Each slot of a wind turbine's stator needs insulation between its copper coil and the iron. One generator has 36 slots, so we use 144,000 pieces a year.

The slot runs straight through a 30 mm stack of punched sheets. Measured outward from the back of the wedge that closes it, it is 14.7 mm deep. It is 4.2 mm wide at the wedge, widens to 6.2 mm, and ends in a round bottom of 3.1 mm radius. The coil, 100 enamelled strands with 31 mm² of copper, is drawn in after the insulation and bends round both ends of the slot. The coil heads begin 2.5 mm beyond the iron.

The winding gives up to 73 V between lines when the rotor runs away unloaded. A protector opens at 160 °C, and the insulation system is to be class H (180 °C). Varnish later binds everything.

Heat and sharp sheet edges matter more here than the 73 V. Aramid paper stands class H temperatures, resists cutting while the strands are drawn in, and bonds with the varnish. At 144,000 a year it is cut on a steel-rule die and folded hot over a round former.

The piece is a U that follows the slot's sides and round bottom. Its legs end at the back of the wedge, so the wedge closes the open side and no paper is caught beside it.

The paper is 0.25 mm thick and takes about 8 of the 75 mm² behind the wedge. At 0.5 mm it would take 16 mm² and leave the strands less room to be drawn in.

It is 34 mm long and stands 2 mm out of the iron at each end. There the strands bend over paper instead of the edge of the last sheet, and 0.5 mm still remains before the coil heads.

The part in OpenSCAD (millimetres):

```openscad
// Slot liner, drawn in its place in the stator: the origin is on the stator's axis, halfway along the stack.
// The back of the wedge lies at x = 46.8, and the slot deepens toward +x.

$fn = 96;

STATOR_D = 134;
STATOR_BORE = 90;
STACK = 30;
SLOTS = 36;
TOOTH_W = 4;
TOOTH_TIP = 0.8;
YOKE = 5.5;
LINER_T = 0.25;
LINER_OVER = 2;
WEDGE_T = 1;
WEDGE_R = STATOR_BORE / 2 + TOOTH_TIP;
half = 180 / SLOTS;
SLOT_CENTRE = (STATOR_D / 2 - YOKE + TOOTH_W / 2) / (1 + sin(half));  // of its round bottom
SLOT_R = STATOR_D / 2 - YOKE - SLOT_CENTRE;

// A round-bottomed slot along +x between parallel teeth, from x = start, set in from the iron.
module slot_outline(start, inset = 0) {
    radius = SLOT_R - inset;
    narrow = start * tan(half) - (TOOTH_W / 2 + inset) / cos(half);
    sweep = 90 + half;
    steps = $fn / 2;
    polygon(concat(
        [[start, narrow], [start, -narrow]],
        [for (i = [0 : steps])
            let (a = sweep * (2 * i / steps - 1))
            [SLOT_CENTRE + radius * cos(a), radius * sin(a)]]
    ));
}

linear_extrude(height = STACK + 2 * LINER_OVER, center = true)
    difference() {
        slot_outline(WEDGE_R + WEDGE_T);
        slot_outline(WEDGE_R, LINER_T);
    }
```
